Job: hold one lower row of 4 mm balls in a guide block when the block is off its rail, and carry a soft strip seal beside the rail's foot. Depths are from the block's top, distances from its centreline.

- Balls: 9.9 mm out, depth 19.2; steel edge opposite 10.2 out, depth 17.1.
- Body, 50.5 long: face sloping 15 degrees from (9.8 out, depth 22.5) to 15.5 out; at mid-length a 1.5 mm hole, 13.2 out, bottom at depth 21.5.
- End caps, each 11 long: the sloping face runs on through them, with a slot 0.95 high reaching in to 9.15 out and open beyond 10.3.
- Rail: waist 6.6 out from depth 20.6 to 22.5, widening at 45 degrees above and below it.
- Seal: 72.5 long, underside at depth 25.3; its lip presses with about 2 N and needs room above it to bend.
- Grease, oil mist, 10 to 50 °C.
- 200,000 a year.

This is a long thin strip that has to stay straight, because the balls are held only by the gap along its edge. I mould it in PBT with 30% glass, which is stiffer than plain acetal.

The ball face has a 2.1 mm radius and ends 3.56 mm from the steel edge opposite, so a 4 mm ball stays in. The nose goes into the rail's waist to 7.0 mm from the centreline, 0.4 mm off its side and 0.2 mm off the slope above it.

Held at its ends only, the strip could bow in the middle. A 1.55 mm peg is therefore pressed into the 1.5 mm hole at mid-length. The strip runs on as tongues to a total of 72 mm, and their 0.85 mm toes lie in the caps' slots. Chamfers on the tongues let the caps slide over them.

A raised bed from 12 to 14.8 mm out, at depth 24.7, carries the seal. Inward of it the strip drops back by about 0.8 mm or more, which is the lip's room to bend.

The model, in CadQuery:

```python
"""Lower retainer. A stiff strip that keeps a lower row in its race and carries the bottom seal.

A peg pins its middle to the body, and its tongues run on under the caps' hooks.
z is the depth under the block's top, so the model lies upside down; y is the distance from the centreline."""

import cadquery as cq
import math

HEIGHT = 30  # block's top to rail's foot
RAIL_W = 20
WAIST_W = 13.2
FOOT_H = 4.1
SLOPE = (RAIL_W - WAIST_W) / 2  # 45 degrees from the waist to the head and to the foot
WAIST_Z = HEIGHT - FOOT_H - SLOPE
HEAD_Z = 16.2  # the ridge of the head, midway between two rows of balls
ROW_Y, ROW_DZ = 9.9, 3
LOOP_TILT = 15
BODY_L = 50.5
WALL_Y = 9.8
REBATE_Z = 22.5
PEG_D = 1.5
PEG_Y = 13.2
PEG_Z = 21.8
PRESS, LEAD = 0.05, 0.3  # moulded pins are so much larger than their holes, and have this chamfer
CAP_L = 11
CAP_ZS = (0.6, 25.3)
PLAY = 0.1
END_PLAY = 0.25
KEEP_R, KEEP_DZ, KEEP_Y = 2.1, 0.6, 7.7
NOSE_Y, SHOULDER, BED_YS = 7, (8.3, 23.6), (12, 14.8)  # the lower retainer's nose in the waist, and its seal's bed
TOE_Y, TOE_T = 9.2, 0.85
STRIP_T = 0.6
BED_Z = CAP_ZS[1] - STRIP_T


def rebate_z(y):
    """The floor of the rebate in which the lower retainer lies; it slopes like the loop beside it."""
    return REBATE_Z + (y - WALL_Y) * math.tan(math.radians(LOOP_TILT))


edge, inner, (bed0, bed1) = HEAD_Z + ROW_DZ + KEEP_DZ, WALL_Y - PLAY, BED_YS
bed = [(bed1, rebate_z(bed1)), (bed1, BED_Z), (bed0, BED_Z), (bed0, rebate_z(bed0) + TOE_T)]

tongues = (
    cq.Workplane("YZ")
    .polyline([(TOE_Y, rebate_z(TOE_Y)), *bed, (TOE_Y, rebate_z(TOE_Y) + TOE_T)])
    .close()
    .extrude(BODY_L / 2 + CAP_L - END_PLAY, both=True)
    .faces("<X or >X")
    .edges()
    .filter(lambda e: e.Center().z < rebate_z(bed1) - PLAY)
    .chamfer(LEAD)
)

race = (
    cq.Workplane("YZ")
    .center(ROW_Y, HEAD_Z + ROW_DZ)
    .circle(KEEP_R)
    .extrude(BODY_L / 2, both=True)
)
strip = (
    cq.Workplane("YZ")
    .polyline([
        (inner, edge), (inner, rebate_z(inner)), *bed, SHOULDER, (NOSE_Y, WAIST_Z - PLAY),
        (NOSE_Y, edge + KEEP_Y - NOSE_Y), (KEEP_Y, edge),
    ])
    .close()
    .extrude(BODY_L / 2 - END_PLAY, both=True)
    .cut(race)
)

peg = (
    cq.Workplane("XY", origin=(0, PEG_Y, PEG_Z))
    .circle((PEG_D + PRESS) / 2)
    .extrude(BED_Z - PEG_Z)
    .faces("<Z")
    .chamfer(LEAD)
)

result = tongues.union(strip).union(peg)
```
